- Rear wall of a welded hopper that feeds small loose parts down through a narrow outlet.
- Datum: outer face of this wall at the outlet's lower edge, mid-width; heights up, distances to the rear, mm.
- Side walls, 1.5 thick: outer faces 180 apart from height 144 down to 59, closing at 45 degrees to 88 apart at height 13, then upright to 15 below the outlet. Their rear edges end 83.5 behind the datum at the top, and follow this wall down to the outlet.
- Slide: a plate inside rests on this wall just above the outlet, rises at 55 degrees and meets it again near height 134. It carries up to 30 N of parts.
- All seams to the sides are TIG welded from outside.
- Dry workshop; hands touch the rim.
- 120 a year.

The wall has to step from the wide top to the narrow outlet, 85 mm further forward. One sheet with two bends does it: upright, sloping, upright again. That avoids two cross seams. I use 1.5 mm DC01, which bends and TIG welds easily, laser-cut without any tool.

The slope is only 28°, too shallow for parts to slide. That is acceptable here because the inner slide covers it.

The upper part is the full 180 mm wide and covers the side walls' ends. The sloping part narrows with the sides, and its inner edge meets theirs with a 0.2 mm gap, so the corner is open outside for the weld. Below, a tongue of 84.6 mm stands 0.2 mm behind the sides' rear edges, with its corners open outside in the same way. The wall is powder coated with the finished hopper. Square laser-cut edges on the rim can cut a hand, so both edges of the rim are rounded to 0.5 mm before coating.

The model, in build123d:

```python
"""Hopper rear. The brief's datum lies at (0, -15, 171) here; z points up and -y to the rear."""

import math
from build123d import *

X, Y, Z = Vector(1, 0, 0), Vector(0, 1, 0), Vector(0, 0, 1)
SIDES = (-1, 1)
SHEET_T = 1.5
HOPPER_W = 180
HOPPER_Y = (-100, 55)
HOPPER_TOP = 315
HOPPER_KNEE = 230
SPOUT_W = 88
SPOUT_Y = -15
SPOUT_TOP = 184
SPOUT_END = 171
WELD_GAP = 0.2
RIM_ROUND = 0.5  # on both edges of the rim, which hands touch
REAR_WALL, SIDE_WALL = (HOPPER_Y[0] + SHEET_T / 2, SPOUT_Y + SHEET_T / 2), ((HOPPER_W - SHEET_T) / 2, (SPOUT_W - SHEET_T) / 2)


def block(x, y, z, mode=Mode.ADD):
    """A box between two values on each axis; a single number is a width about 0."""
    spans = [sorted(v) if isinstance(v, (tuple, list)) else (-v / 2, v / 2) for v in (x, y, z)]
    with Locations(tuple((a + b) / 2 for a, b in spans)):
        Box(*(b - a for a, b in spans), mode=mode)


def outline(*corners):
    """A polygon; a third number rounds that corner."""
    with BuildSketch() as sketch:
        area = sum(a[0] * b[1] - b[0] * a[1] for a, b in zip(corners, corners[1:] + corners[:1]))
        Polygon(*(c[:2] for c in (corners if area > 0 else corners[::-1])), align=None)
        for corner in (c for c in corners if len(c) > 2 and c[2]):
            fillet(sketch.vertices().sort_by_distance((*corner[:2], 0))[0], corner[2])
    return sketch.sketch


def bent_section(middle, t):
    """The section of a sheet along its middle line, bent with an inside radius of one thickness."""
    ways = [(Vector(b) - Vector(a)).normalized() for a, b in zip(middle, middle[1:])]
    left, right = [], []
    for point, before, after in zip(middle, ways[:1] + ways, ways + ways[-1:]):
        mitre, turn = Z.cross(before + after) * (t / 2 / (1 + before.dot(after))), before.cross(after).Z
        radii = (0, 0) if abs(turn) < 1e-9 else (t, 2 * t) if turn > 0 else (2 * t, t)
        left.append((point[0] + mitre.X, point[1] + mitre.Y, radii[0]))
        right.append((point[0] - mitre.X, point[1] - mitre.Y, radii[1]))
    return outline(*right, *left[::-1])


def prism(sketch, axis, start, end, mode=Mode.ADD):
    """Extrudes a sketch along X (drawn in y, z), Y (drawn in x, z) or Z (drawn in x, y)."""
    plane = Plane.YZ if axis == X else Plane.XZ if axis == Y else Plane.XY
    extrude(Pos(axis * start) * (plane * sketch), amount=end - start, dir=axis, mode=mode)


def hopper_wall(own, neighbours, axis, span, bottom):
    """A wall that is upright, slopes in and is upright again. Walls are given by their middle line's places at the knee and at the spout;
    the slope is trimmed so that its inner edge meets each neighbour's, and the corner is open outside for the weld."""
    top, spout = own
    prism(bent_section([(top, HOPPER_TOP), (top, HOPPER_KNEE), (spout, SPOUT_TOP), (spout, bottom)], SHEET_T), axis, *span)
    across, fall = Y if axis == X else X, HOPPER_KNEE - SPOUT_TOP
    knee, throat = across * top + Z * HOPPER_KNEE, across * spout + Z * SPOUT_TOP
    down, length = (throat - knee).normalized(), (throat - knee).length
    bend, lift = 1.5 * SHEET_T * math.tan(math.acos(-down.Z) / 2), SHEET_T / 2 * abs(down.dot(across))
    slope = Plane(knee, x_dir=down, z_dir=down.cross(axis))
    for high, low in neighbours:
        inward = math.copysign(1, low - high)
        face = high + inward * (SHEET_T / 2 * math.hypot(low - high, fall) / fall + WELD_GAP)
        start, end = (face - (low - high) * (s * down.Z + lift) / fall for s in (bend, length - bend))
        upright, out = low + inward * (SHEET_T / 2 + WELD_GAP), high - inward * 10
        cut = outline((bend, start), (length - bend, end), (length - bend, upright), (length + 30, upright), (length + 30, out), (bend, out))
        extrude(slope * cut, amount=30, both=True, mode=Mode.SUBTRACT)
        along, beside = (start, out), (top - 10, top + 10)
        block(*((along, beside) if axis == X else (beside, along)), (HOPPER_KNEE - 10, HOPPER_KNEE + bend), Mode.SUBTRACT)


with BuildPart() as wall:
    hopper_wall(REAR_WALL, [[s * x for x in SIDE_WALL] for s in SIDES], X, (-HOPPER_W / 2, HOPPER_W / 2), SPOUT_END)
    fillet(wall.edges().filter_by(Axis.X).group_by(Axis.Z)[-1], RIM_ROUND)

result = wall.part
```
